- The movable rear edge of the left half of an unmanned aircraft's tailplane. 20 a year.
- Datum: hinge axis along y, x aft, z up, with the underside parallel to x; at rest the whole piece is turned 4.5° trailing edge up.
- Tailplane: ends at x 0, from z -3.5 to z 6.1.
- Span: a fixed fairing ends at y -11 and the tip begins at y -420. The trailing edge runs from x 56 to x 38 to meet them.
- Hinges: three 3 mm shanks, 10 mm long, along x at z 0, y -50, -215 and -375.
- Horn: a 3 mm tab in the underside at y -101, x 6 to 28, 4 mm deep.
- Motion: 20° each way.
- Loads: 7 N of air; 38 N along x at the horn.

The travel shapes the front. At full up the elevator's underside stands at 24.5° to x. A square front at x 2.5 would then touch the tailplane with its top corner. I slope the front back by 30° above z 1.8, which keeps that corner 2 mm clear.

The section is a wedge, 9 mm thick in front and 1.2 mm at the trailing edge, with one flat face. A board can lie on that face while the router cuts the slope. Cedar is light enough to stay solid, about 35 g, and needs no skin or ribs for 7 N.

The hinge holes are 3.1 mm and 11 mm deep. They leave 1.6 mm of wood below them, and the horn's slot leaves about 1 mm above its aft end. Those are the weak places, so glue fills both and paint seals the wood.

Gaps of 2 and 3 mm at the ends keep it free.

The part in build123d (millimetres):

```python
"""Left elevator."""

import math
from build123d import *

PLAY = 0.2  # the horn's slot is this much wider than its tab
RUDDER_X = 2720
FIN_TOP = 585
WING = Location((1268, 0, 470), (0, 3, 0))
TAIL = Location((2738, 0, 622), (0, 1, 0))
FLAT = 10
TRAIL = 1.2  # thickness of all trailing edges
HINGE_DROP, HINGE_GAP, HINGE_D = 3.2, 2.5, 3  # axis to the flat face and to the front face; shank of a hinge
HINGE_DEPTH = 11
BEVEL_Z, BEVEL = 1.8, 30
HORN_T = 3
HORN_FRONT = 6
HORN_TABS = {"Flap horn": [(15, 12), (24, 9.5), (33, 7), (42, 4.5)], "Aileron horn": [(12, 9), (20, 7), (28, 5), (36, 3)], "Horn": [(28, 4)]}
WING_HINGE = WING * Pos(0, 0, HINGE_DROP - FLAT)
TAIL_HINGE = TAIL * Pos(0, 0, -1.3)
RUDDER_HINGE = Location((RUDDER_X, -4, FIN_TOP - 1.5), (-90.5, 0, 0))
SURFACES = {
    "flap": dict(frame=WING_HINGE, ends=[(161, 24.3, 85), (1200, 16, 58)], lift=0, bevel=False, hinges=(220, 560, 870, 1150), horn=946, servo=(-60, 7.8), range=(0, 35)),
    "aileron": dict(frame=WING_HINGE, ends=[(1203, 15.8, 58), (1827, 10.7, 42)], lift=0, bevel=False, hinges=(1250, 1500, 1770), horn=1430, servo=(-55, 7.8), range=(-20, 15)),
    "elevator": dict(frame=TAIL_HINGE, ends=[(13, 9, 56), (417, 9, 38)], lift=4.5, bevel=True, hinges=(50, 215, 375), horn=101, servo=(-86, 0), range=(-20, 20)),
    "rudder": dict(frame=RUDDER_HINGE, ends=[(0, 13.5, 75), (411, 20.5, 146)], lift=4, bevel=True, hinges=(40, 145, 365), horn=270, servo=(-57, 6.4), range=(-25, 25))}
RUDDER_HORN = (5, 5)  # how far aft its horn is moved, and the floor of its slot
LOW = (Align.CENTER, Align.CENTER, Align.MIN)
CUT = Mode.SUBTRACT
X = Vector(1, 0, 0)
Z = Vector(0, 0, 1)


def boss(at, way, d, length, mode=Mode.ADD):
    with Locations(facing(at, way)):
        Cylinder(d / 2, length, align=LOW, mode=mode)


def bore(at, way, d, depth):
    boss(at, way, d, depth, CUT)


def facing(at, way, across=None):
    """A place at a point, with its z axis along way."""
    return Plane(at, x_dir=across, z_dir=way).location


def between(rows, key):
    """The row at key, on straight lines through the rows."""
    a, b = next(((a, b) for a, b in zip(rows, rows[1:]) if key <= b[0]), rows[-2:])
    return tuple(u + (v - u) * (key - a[0]) / (b[0] - a[0]) for u, v in zip(a, b))


def wedge_back(name, end):
    """The points (x, z) of a surface's front and sloping back at one end, from the top of the upright front to the trailing edge."""
    _, thickness, trail = end
    top = thickness - HINGE_DROP
    front = [(HINGE_GAP, BEVEL_Z), (HINGE_GAP + (top - BEVEL_Z) * math.tan(math.radians(BEVEL)), top)] if SURFACES[name]["bevel"] else [(HINGE_GAP, top)]
    return [*front, (trail, TRAIL - HINGE_DROP)]


def horn_of(name):
    return {"flap": "Flap horn", "aileron": "Aileron horn"}.get(name, "Horn")


def horn_slot(name):
    """Where the horn's tab begins, the end and the floor of each step of its slot, and the way in which it stands out."""
    steps = HORN_TABS[horn_of(name)]
    if name == "rudder":
        aft, floor = RUDDER_HORN
        return HORN_FRONT + aft, [(x + aft, floor) for x, _ in steps], 1
    return HORN_FRONT, [(x, deep - HINGE_DROP) for x, deep in steps], -1


name = "elevator"
side = -1

surface = SURFACES[name]
x0, steps, out = horn_slot(name)
(y0, thick0, trail0), (y1, thick1, trail1) = surface["ends"]
with BuildPart() as waste:  # what lies over the sloping back
    for y in (y0 - 2, y1 + 2):
        back = wedge_back(name, between(surface["ends"], y))
        ends = [between(pair, x) for pair, x in ((back[:2], HINGE_GAP - 1), (back[-2:], back[-1][0] + 2))]
        with BuildSketch(Plane.XZ.offset(-side * y)):
            Polygon(ends[0], *back[1:-1], ends[1], (ends[1][0], 40), (ends[0][0], 40), align=None)
    loft(ruled=True)
with BuildPart() as wedge:
    with BuildSketch(Plane.XY.offset(-HINGE_DROP)):
        Polygon((HINGE_GAP, side * y0), (trail0, side * y0), (trail1, side * y1), (HINGE_GAP, side * y1), align=None)
    extrude(amount=max(thick0, thick1) + 1, dir=Z)
    for y in surface["hinges"]:
        bore((HINGE_GAP, side * y, 0), X, HINGE_D + 0.1, HINGE_DEPTH)
    for x1, floor in steps:
        with BuildSketch(Plane.XY.offset(floor)):
            with Locations(((x0 + x1) / 2, side * surface["horn"])):
                SlotCenterToCenter(x1 - x0, HORN_T + PLAY)
        extrude(amount=out * 20, mode=CUT)
    add(waste.part, mode=CUT)

result = wedge.part
```
